- Plugs an air cylinder's exhaust near the end of travel, so that trapped air slows the piston. One sits on each side of the piston. Datum: the piston face it bears on.
- Stem through it: 9.98 mm. It is clamped 4 mm from the datum, by a 15.95 mm rod shoulder on one side and by a nut, 15.5 mm across and 22 long, on the other. Both must lie inside it.
- It must also hold a buffer ring: bore 17 mm, inner lip 1.5 thick and 20.4 across.
- At the end of travel the cover's face is 2.5 mm from the datum, and a 23 mm chamber ends at 29 mm.
- Floating seal for a 20 mm shaft, 19 mm free, its lip 3 mm inside the cover.
- Cushioning over the last 20 mm, at 0.5 m/s.
- Quantity: 1,000 yearly.

One shape serves both sides, because rod and nut are nearly the same diameter. A 16.5 mm bore clears either, and a 4 mm floor with a 10 mm hole takes the clamping.

The length follows from the cushion. The seal's lip lies 5.5 mm from the datum at the end of travel, so a 26.5 mm boss first touches it about 20 mm before the end. It still stops 2.5 mm short of the chamber's floor.

The nose tapers from 20 to 18.6 mm over 3 mm. That is smaller than the free lip, so the boss enters without catching it.

At the piston end a neck, 17 mm across and 1.5 mm long, passes through the buffer, and the 20 mm shoulder holds the buffer's lip down.

I turn it from 6061-T6 and hard anodise it, since bare aluminium would wear under the seal.

The part in CadQuery (millimetres):

```python
"""Cushion boss."""

import cadquery as cq

EDGE = 0.3  # broken edge
LEAD = 0.5  # lead-in of bores and spigots
BUFFER_SEAT_DEPTH = 1.5
BOSS_D, BOSS_L, BOSS_BORE, BOSS_FLOOR = 20, 26.5, 16.5, 4  # cushions over the last 20 mm
BOSS_NECK_D, BOSS_NOSE_D, BOSS_NOSE_L = 17, 18.6, 3
STEM_D = 10


def half_section(*corners):
    """Half of a round piece's section about z, from (diameter, z) corners."""
    return cq.Workplane("XZ").polyline([(d / 2, z) for d, z in corners]).close()


boss = half_section(
    (STEM_D + 2 * EDGE, 0),
    (BOSS_NECK_D, 0),
    (BOSS_NECK_D, BUFFER_SEAT_DEPTH),
    (BOSS_D, BUFFER_SEAT_DEPTH),
    (BOSS_D, BOSS_L - BOSS_NOSE_L),
    (BOSS_NOSE_D, BOSS_L),
    (BOSS_BORE + 2 * EDGE, BOSS_L),
    (BOSS_BORE, BOSS_L - EDGE),
    (BOSS_BORE, BOSS_FLOOR),
    (STEM_D + 2 * LEAD, BOSS_FLOOR),
    (STEM_D, BOSS_FLOOR - LEAD),
    (STEM_D, EDGE),
).revolve(360, (0, 0, 0), (0, 1, 0))

result = boss
```
